Three leads leave an actuator forwards, through the mouth of a hood on its rear cap. Close that mouth around them.

Datum: the cap's front edge, z = 0, positive to the rear; heights are above the motor's axis, and x is measured from it, positive to the right as seen from the front.
- Leads: 5 mm at x = −0.6 and 5.8, height 20; 3.5 mm at x = −5.9, height 19.3. Their plugs are already on, so they can't be threaded through.
- Hood: rises 7.5 mm above the roof at height 17.45. It is 24.2 mm wide at the roof, its sides lean in 15°, its top edges have a 3 mm radius, and its wall is 1.2 mm. These are its sizes at z = 0; its sides and top have 0.5° of draft, inside and out, and draw in towards the rear.
- The hood's front edge slopes back at 45°, from z = 5 at the roof to z = 11, then rises straight.
- A sleeve with a 1.2 mm wall ends at z = 0, flush with the roof. The cap slides on from the rear, after this piece.

The piece must look like part of the hood and stop a tug on the leads from pulling it out. 3,000 a year.

The plugs are already on the leads, so the holes must open to one side. I make three keyholes, open below, and press the piece down over the leads. Each throat is three quarters of its lead's diameter and each hole nine tenths, so the leads snap in and are squeezed over 5 to 6 mm along their axes. Behind that a common channel gives them room.

The visible front slopes at 45° and follows the hood's outline and seam. Behind it a plug reaches back to z = 15 inside the hood, with 0.1 mm of play.

The plug's foot goes down 1.2 mm below the roof, behind the sleeve's end. A forward tug presses it against that edge, so it needs no screw or clip. How hard a pull the leads stand is to be tested.

It is moulded in PC-ABS, stiff enough to keep its grip and easy to colour like its surroundings. One half of the tool forms the sloping front, the other the plug and keyholes. They part along the seam, and the gate is on the hidden underside.

CAD program (FreeCAD, mm):

```python
"""Grommet. The hood's sloping front. Its plug sits in the hood's mouth, and the sleeve's end keeps it there.

y is up from the motor's axis. x is positive to the left as seen from the front, against the brief's, so the leads' x changes sign.
"""

import FreeCAD as App
import Part
from FreeCAD import Vector
from math import cos, radians, sin, sqrt, tan

DRAFT = 0.5
SHELL_W, SHELL_R, WALL = 34.9, 3, 1.2
SHELL_H, SHELL_Y = 33.3, 0.8
SHELL_TOP = SHELL_Y + SHELL_H / 2
HOOD_W = 24.2
HOOD_H = 7.5
HOOD_LEAN = 15
HOOD_SLOPE = 45
SEAM_FOOT, SEAM_TOP, GROMMET_L, GROMMET_GRIP, GROMMET_PLAY = 5, 11, 15, 8, 0.1
GRIP_SHARE, THROAT_SHARE = 0.9, 0.75  # of a lead's diameter
MOTOR_LEAD, ENCODER_LEAD = (-0.6, 20, 5), (5.8, 20, 5)
BRAKE_LEAD = (-5.9, 19.3, 3.5)


def extrude_side(side):
    """A side view's (y, z) points as a solid across the whole width."""
    points = [Vector(-SHELL_W, y, z) for y, z in side]
    return Part.Face(Part.makePolygon(points + points[:1])).extrude(Vector(2 * SHELL_W, 0, 0))


def hood(inset=0, foot=SHELL_TOP - 3, sloped=False):
    """The cable hood from the height foot up, as long as the grommet; sloped gives it the grommet's front."""
    top = SHELL_TOP + HOOD_H - inset
    lean = radians(HOOD_LEAN)
    width = HOOD_W + 2 * (SHELL_TOP - foot) * tan(lean) - 2 * inset / cos(lean)
    start = -HOOD_H if sloped else 0
    shrink = 0 if sloped else GROMMET_L * tan(radians(DRAFT))

    # the leaning sides meet in a ridge, which sinks towards the back with the draft
    ridge = foot + width / 2 / tan(lean)
    low = foot - 1
    x = (ridge - low) * tan(lean)
    points = [Vector(-x, low, start), Vector(x, low, start), Vector(0, ridge, start)]
    gable = Part.Face(Part.makePolygon(points + points[:1]))
    gable = gable.extrude(Vector(0, -shrink / sin(lean), GROMMET_L - start))

    front_foot, front_top = [(y - SHELL_TOP) / tan(radians(HOOD_SLOPE)) if sloped else 0 for y in (foot, top)]
    side = extrude_side([(foot, front_foot), (top, front_top), (top - shrink, GROMMET_L), (foot + shrink, GROMMET_L)])
    shape = gable.common(side).Solids[0]
    edges = [e for e in shape.Edges
             if e.CenterOfMass.y > foot + 1 and start + 0.1 < e.CenterOfMass.z < GROMMET_L - 0.1]
    return shape.makeFillet(SHELL_R - inset, edges)


def ahead_of_seam():
    """The grommet's share of the hood, drawn in side view."""
    knee = SHELL_TOP + (SEAM_TOP - SEAM_FOOT) * tan(radians(HOOD_SLOPE))
    high = SHELL_TOP + 3 * HOOD_H
    return extrude_side([(SHELL_TOP, -HOOD_H), (high, -HOOD_H), (high, SEAM_TOP), (knee, SEAM_TOP), (SHELL_TOP, SEAM_FOOT)])


def keyhole(lead, z, grow):
    """Outline of a lead's hole and its throat at the height z, grown all round."""
    x, y, d = lead
    r = GRIP_SHARE * d / 2 + grow
    half = THROAT_SHARE * d / 2 + grow
    neck = y - sqrt(r ** 2 - half ** 2)
    low = y - HOOD_H - grow
    left, right = Vector(-x - half, neck, z), Vector(-x + half, neck, z)
    return Part.Wire([
        Part.Arc(left, Vector(-x, y + r, z), right).toShape(),
        Part.LineSegment(right, Vector(-x + half, low, z)).toShape(),
        Part.LineSegment(Vector(-x + half, low, z), Vector(-x - half, low, z)).toShape(),
        Part.LineSegment(Vector(-x - half, low, z), left).toShape(),
    ])


def channel(z, grow):
    """Outline of the common channel at the height z, grown all round."""
    x, y, d = ENCODER_LEAD
    r = (d + GROMMET_PLAY) / 2 + grow
    k = r * sin(radians(45))
    low = y - HOOD_H - grow
    left, right = Vector(-x - r, y, z), Vector(x + r, y, z)
    top_left, top_right = Vector(-x, y + r, z), Vector(x, y + r, z)
    low_left, low_right = Vector(-x - r, low, z), Vector(x + r, low, z)
    return Part.Wire([
        Part.Arc(left, Vector(-x - k, y + k, z), top_left).toShape(),
        Part.LineSegment(top_left, top_right).toShape(),
        Part.Arc(top_right, Vector(x + k, y + k, z), right).toShape(),
        Part.LineSegment(right, low_right).toShape(),
        Part.LineSegment(low_right, low_left).toShape(),
        Part.LineSegment(low_left, left).toShape(),
    ])


def lead_holes():
    """Three keyholes, open below, that go over the leads and squeeze them, and a common channel behind them."""
    holes = []
    for lead in (MOTOR_LEAD, ENCODER_LEAD, BRAKE_LEAD):
        grow = GROMMET_GRIP * tan(radians(DRAFT))
        holes.append(Part.makeLoft([keyhole(lead, 0, 0), keyhole(lead, GROMMET_GRIP, grow)], True, True))
    grow = (GROMMET_L - GROMMET_GRIP) * tan(radians(DRAFT))
    holes.append(Part.makeLoft([channel(GROMMET_GRIP, 0), channel(GROMMET_L, grow)], True, True))
    return holes


plug = hood(WALL + GROMMET_PLAY, foot=SHELL_TOP - WALL).cut(ahead_of_seam())
sleeve = hood(sloped=True).common(ahead_of_seam())
grommet = plug.fuse(sleeve).removeSplitter()
for hole in lead_holes():
    grommet = grommet.cut(hole)

result = grommet
Part.show(result)
```
